Seven level chain wheels in a pin buffer each need a fixed axle standing on a moving plate, and one such machine is built a year. Measured up from the plate's top face, which has a 16 mm seat 4.5 mm deep round a 9 mm through hole, two stacked 6001 bearings (12 mm bore, 17.1 mm inner ring, 8 mm wide each) start at 46.5 mm, above a circlip of 23.6 mm bore that turns with the wheel. The chain pulls sideways at 54 mm with up to 600 N when it jams; a cap with a 6.6 mm hole must clamp the inner rings from above, and the hall is dry.

The pull tips the post with 600 x 54 = 32 N m, so the foot decides its width. A 45 mm foot, bearing at a radius of 22 mm, needs about 1.5 kN of clamping, which one M8 screw from below gives easily. Its thread is 18 mm deep, and a 15.96 mm pilot, 4 mm long, centres the post in the seat.

The full diameter ends at 36 mm. Above it a 17 mm neck passes through the circlip and carries only the inner ring. The axle is 11.99 mm; at its shoulder 600 x 7.5 = 4.5 N m gives 27 MPa, which is light work for C45.

The axle ends at 62 mm, 0.5 mm below the top of the bearings. An M6 screw in its end therefore pulls the cap onto the rings and not onto the post. All of this is round, so it is turned from bar in two chuckings and blackened.

CAD program (CadQuery, mm):

```python
"""Carriage post."""

import cadquery as cq

THREAD_PITCH = {6: 1.0, 8: 1.25}
TUBE = 40
FRAME_Z, LEG = 150, 780
SILL_Z = FRAME_Z + TUBE
RAIL_Z = SILL_Z + LEG
TOP_Z = RAIL_Z + TUBE
CHAIN_Z = 1096
DECK_T = 15
DECK_Z = TOP_Z + DECK_T
GUIDE_H = 16
BED_SEAT = 6
GUIDE_Z = TOP_Z + BED_SEAT
CARRIAGE_T = 10
SLIDE_T = GUIDE_Z + GUIDE_H + CARRIAGE_T - DECK_Z
POST_D = 45
POST_GAP = 18
SPIGOT_D = 16
SPIGOT_L = 4
NECK_D = 17
B6001 = (12, 17.1, 28, 8)
IDLER_SEAT = -7.5  # underside of the lower bearing, from the chain's middle


def turned(corners):
    return cq.Workplane("XZ").polyline(corners).close().revolve(360, (0, 0), (0, 1))


def tapped(m, depth):
    """A blind tapped hole, from the origin up."""
    pitch = THREAD_PITCH[m]
    core = round(m - pitch + 0.001, 1)
    end = depth + 3 * pitch
    return turned([(0, 0), (m / 2, 0), (m / 2, depth), (core / 2, depth), (core / 2, end), (0, end + 0.3 * core)])


def post_profile(foot_z):
    """From the pilot up to the axle's end."""
    seat, body, axle, pilot = CHAIN_Z + IDLER_SEAT - foot_z, CHAIN_Z - POST_GAP - foot_z, B6001[0] / 2 - 0.005, SPIGOT_D / 2 - 0.02
    top = seat + 2 * B6001[3] - 0.5
    return [(pilot - 0.5, -SPIGOT_L), (pilot, 0.5 - SPIGOT_L), (pilot, 0), (POST_D / 2 - 0.5, 0), (POST_D / 2, 0.5), (POST_D / 2, body - 1), (POST_D / 2 - 1, body),
            (NECK_D / 2, body), (NECK_D / 2, seat), (axle, seat), (axle, top - 0.5), (axle - 0.5, top)]


profile = post_profile(DECK_Z + SLIDE_T)
bottom, top = profile[0][1], profile[-1][1]

result = (
    turned([(0, bottom), *profile, (0, top)])
    .cut(tapped(8, 18).translate((0, 0, bottom)))
    .cut(tapped(6, 11).rotate((0, 0, 0), (1, 0, 0), 180).translate((0, 0, top)))
)
```
